Four of these pinions link the two output gears of a crawler's differential. They work in pairs, each pinion facing the opposite way to its partner.

With z = 0 at the differential's middle, your pinion drives an output gear of 26 teeth, module 1, 20 degrees, at 21.5 mm centres, whose teeth lie from z = 5 to 17. It also meshes with its identical, reversed partner at 17 mm centres. The other output gear, 28 mm over its tips, lies from z = -5 to -17 on the same axis as the first, and must not be touched.

The case is ductile iron, with inner walls at z = ±17.1. Plain 8 mm holes run outward from there to ±26. Each mesh carries up to 770 N. Motion is slow, only in bends, in grease. Make 240 a year.

Centres of 17 mm between two identical gears of module 1 mean 17 teeth. They start at z = -4.5 and end at 17. That covers the output gear's full 12 mm and overlaps the reversed partner by 9 mm. The partner mesh is the harder one: 770 N over 9 mm gives about 280 MPa of tooth bending, so the steel is 42CrMo4 with hardened teeth.

Beyond the teeth the body drops to a 12 mm neck. It passes the other output gear with 1.5 mm to spare, and lies below the 14.5 mm root circle, so the hob can run out.

The pinion carries its own journals, 7.95 mm across and 7 mm long, ground to run directly in the iron. The pressure stays under 18 MPa, which slow, greased motion allows without bushes. The shoulders are 34 mm apart, for 0.2 mm of end play in the case.

The part in CadQuery (millimetres):

```python
"""Planet."""

import math
import cadquery as cq


def polar(radius, angle):
    return radius * math.cos(math.radians(angle)), radius * math.sin(math.radians(angle))


PLANET_TEETH = 17
DIFF_MODULE = 1
BACKLASH = 0.1
PLANET_TIP = DIFF_MODULE * (PLANET_TEETH + 2)
SUN_TO = 17
PLANET_FROM = -4.5
PLANET_PIN = 8
PLANET_JOURNAL, PLANET_END = PLANET_PIN - 0.05, 24
PLANET_HUB = 12
PLANET_EDGE = 0.3


def gear(module, teeth, plane):
    """An involute outline of 20 degrees, with a tooth on +x."""
    pitch, pressure = module * teeth / 2, math.radians(20)
    base, tip, root = pitch * math.cos(pressure), pitch + module, pitch - 1.25 * module
    involute = lambda r: math.tan(math.acos(base / r)) - math.acos(base / r)
    half = lambda r: math.degrees(math.pi / 2 / teeth - BACKLASH / 2 / pitch + involute(pitch) - involute(max(r, base)))
    start = max(base, root)
    middle = start + 0.35 * (tip - start)
    outline = plane
    for k in range(teeth):
        at = 360 * k / teeth
        foot = polar(root, at - half(root))
        outline = outline.lineTo(*foot) if k else outline.moveTo(*foot)
        if start > root:
            outline = outline.lineTo(*polar(start, at - half(start)))
        outline = (
            outline
            .threePointArc(polar(middle, at - half(middle)), polar(tip, at - half(tip)))
            .threePointArc(polar(tip, at), polar(tip, at + half(tip)))
            .threePointArc(polar(middle, at + half(middle)), polar(start, at + half(start)))
        )
        if start > root:
            outline = outline.lineTo(*polar(root, at + half(root)))
    return outline.close()


def make_planet():
    journal = (
        cq.Workplane("XY", origin=(0, 0, -PLANET_END))
        .circle(PLANET_JOURNAL / 2)
        .extrude(2 * PLANET_END)
        .faces("<Z or >Z")
        .edges()
        .chamfer(PLANET_EDGE)
    )
    hub = (
        cq.Workplane("XY", origin=(0, 0, -SUN_TO))
        .circle(PLANET_HUB / 2)
        .extrude(PLANET_FROM + SUN_TO)
        .faces("<Z")
        .edges()
        .chamfer(PLANET_EDGE)
    )
    plane = cq.Workplane("XY", origin=(0, 0, PLANET_FROM))
    blank = (
        plane.circle(PLANET_TIP / 2)
        .extrude(SUN_TO - PLANET_FROM)
        .faces("<Z or >Z")
        .edges()
        .chamfer(PLANET_EDGE)
    )
    teeth = gear(
        DIFF_MODULE, PLANET_TEETH, cq.Workplane("XY", origin=(0, 0, PLANET_FROM))
    ).extrude(SUN_TO - PLANET_FROM)
    return blank.intersect(teeth).union(hub).union(journal)


result = make_planet()
```
